Design the forward crossbeam that ties two hulls and a central pod into one survey catamaran. It lies in steps 30 mm deep in the hull tops, and the pod rests on it. From the boat's centreline, M6 screws hold the pod at 150 mm to each side. Each hull takes two, at 300 and 480, 440 and 530, 415 and 595, or 505 and 595 mm, according to the stance chosen on the beach. These screw points stray by half a percent of their distance. Two 30 mm square posts stand on top at 344 mm to each side, held by brackets that the owner may want to shift. Each end carries up to 320 N upward when the boat rests on a diagonal, acting at 605 mm. Keep it under 1,300 mm long. It lives in spray, and ten are wanted yearly.

The 30 mm steps and the movable brackets both point to slotted 30 x 30 profile in 6063-T6, sawn to 1,234 mm. The slots take nuts anywhere along the beam, so the posts need no holes.

The worst moment is at the pod screws: 320 N x 0.455 m = 146 N·m. A drilled section has about 2,000 mm³, which gives 73 MPa, well inside the alloy's strength.

Sixteen holes run straight down through it, eight to a side: one for the pod and seven for the hull. Four stances need only seven because two of them share the hole at 595 mm. The holes are 9 mm for M6 screws, so each screw point may be 1.5 mm out of place; a washer 17 mm wide and 3 mm thick under each head bridges the hole. Neighbouring holes are at least 25 mm apart, which leaves 16 mm of metal between them.

Sawing and drilling need no tooling, and another stance later is just more holes.

The model, in CadQuery:

```python
"""Fore beam. It lies along z, with z = 0 on the boat's centreline and y up, so STARBOARD here points up."""

import cadquery as cq


def corners(dx, dy, at=(0, 0)):
    return [(at[0] + i * dx / 2, at[1] + j * dy / 2) for i in (-1, 1) for j in (-1, 1)]


HULL_Y = 515
BEAM_X = (465, 915)
HULL_SETTINGS = {400: ((-80, 100), (-40, 100)), 450: ((-80, 10), (-40, 35)), HULL_Y: ((-80, 100), (-40, 100)), 605: ((10, 100), (35, 100))}  # y of a hull: its inserts under each beam
BEAM_HOLE = 9
POD_BOLTS = [(x, y) for x, half in zip(BEAM_X, (150, 170)) for y in (-half, half)]
PROFILE = {30: (8.2, 2.2, 16.5, 4.7, 8, 9, 6.8), 20: (6.2, 1.8, 11, 3.4, 5.6, 6.1, 4.2)}  # slot, lip, room, its depth, floor, slot depth, core hole
BEAM_L = 1234


def profile_outline(size):
    """The corners of a slotted profile, anticlockwise."""
    slot, lip, room, room_deep, floor, deep, _ = PROFILE[size]
    h = size / 2
    half = [(floor / 2, h - deep), (room / 2, h - room_deep), (room / 2, h - lip), (slot / 2, h - lip), (slot / 2, h), (h - 1, h)]
    side = half[::-1] + [(-u, v) for u, v in half]
    return [turned for k in range(4) for turned in ([(u, v), (-v, u), (-u, -v), (v, -u)][k] for u, v in side)]


def beam_holes(beam):
    """The x, z of the upright holes through a beam."""
    hull_bolts = sorted({middle - y for middle, inserts in HULL_SETTINGS.items() for y in inserts[beam]})
    return [(0, k * z) for k in (-1, 1) for z in (POD_BOLTS[2 * beam + 1][1], *hull_bolts)]


size = 30
length = BEAM_L
holes = beam_holes(0)

bar = (
    cq.Workplane("XY")
    .polyline(profile_outline(size))
    .close()
    .pushPoints([(0, 0)])
    .circle(PROFILE[size][6] / 2)
    .pushPoints(corners(23, 23))
    .circle(4 / 2)
    .extrude(length / 2, both=True)
)

bolt_holes = (
    cq.Workplane("XZ", origin=(0, size / 2, 0))
    .pushPoints(holes)
    .circle(BEAM_HOLE / 2)
    .extrude(size)
)

result = bar.cut(bolt_holes)
```
